- A visible white ring round the base of a home robot. It fills the gap between the skirt below and a dark sensor band above, and keeps both in line.
- Datum: the robot's axis and the floor; mm.
- Skirt: rim at z = 80, outer radius 189, inner radius 186. Six ribs inside it reach in to radius 184.7.
- Band: two half rings, 3 thick, foot at z = 92 with outer radius 188, leaning inward 0.2 per mm of height. A tongue under the foot, radius 185 to 186.4, reaches down to z = 90.
- A dome over the band keeps the whole stack from lifting. It is screwed to the plate inside, and its foot stands 0.1 to 0.2 mm clear of the band's outer edge.
- Inside, a plate of radius 174 lies at z = 76 to 80, and rubber hoods pass outward above z = 96.
- Knocks from furniture; indoor use.
- 2,000 a year.

The dome already keeps the stack from lifting, so the strip needs no screws, only edges that locate. It is one ABS ring with the same section all round, injection moulded with four gates, evenly spaced on its hidden inner side. From a single gate the melt would run 584 mm each way, some 234 times the 2.5 mm wall, where ABS usually fills 150 to 200 times; four gates cut the run to 146 mm.

The outer face runs from radius 189 at the skirt to 188 at the band, so it continues both surfaces.

Below, an inner wall reaches 3 mm down inside the skirt's rim. Its radius of 184.5 leaves 1.5 mm to the skirt's wall but only 0.2 mm to the six ribs. The ribs centre the ring, and the rest of the rim need not be accurate.

On top, a groove takes the band's tongue with 0.2 mm on each side and below. Behind it a lip rises 3 mm inside the band, leaning with it, so the two halves can't slip inward at their joints. The lip stops at z = 95, under the hoods.

A pocket from below, between the 2.5 mm outer wall and the inner one, avoids a thick section that would sink.

The model, in CadQuery:

```python
"""Base strip."""

import cadquery as cq

WALL = 3
THIN_WALL = 2.5
SEAM = 0.2
BASE_R = 189
SKIRT_TOP = 80
BAND_R = 188
BAND_BOTTOM = 92
BAND_LEAN = 0.2
LAP = 3
BAND_TONGUE = (1.4, 2)
RING_PLAY = 1.5  # between the skirt and the strip's tongue; six ribs centre it

top, lip, tongue = BAND_BOTTOM, BAND_R - WALL - SEAM, BASE_R - WALL - RING_PLAY
groove, floor = lip + BAND_TONGUE[0] + 2 * SEAM, top - BAND_TONGUE[1] - SEAM
strip = (
    cq.Workplane("XZ")
    .polyline([
        (BASE_R, SKIRT_TOP), (BAND_R + 0.5, top - 0.6), (BAND_R, top), (groove, top),
        (groove - 0.1, floor), (lip + 0.1, floor), (lip, top), (lip - LAP * BAND_LEAN, top + LAP),
        (lip - 2.2, top + LAP), (lip - 1.9, SKIRT_TOP - LAP), (tongue - 0.5, SKIRT_TOP - LAP),
        (tongue, SKIRT_TOP - 1), (tongue + 0.1, floor - 3.3),
        (BASE_R - 2.7, floor - 3.3), (BASE_R - THIN_WALL, SKIRT_TOP),
    ])
    .close()
    .revolve(360, (0, 0, 0), (0, 1, 0))
)

result = strip
```
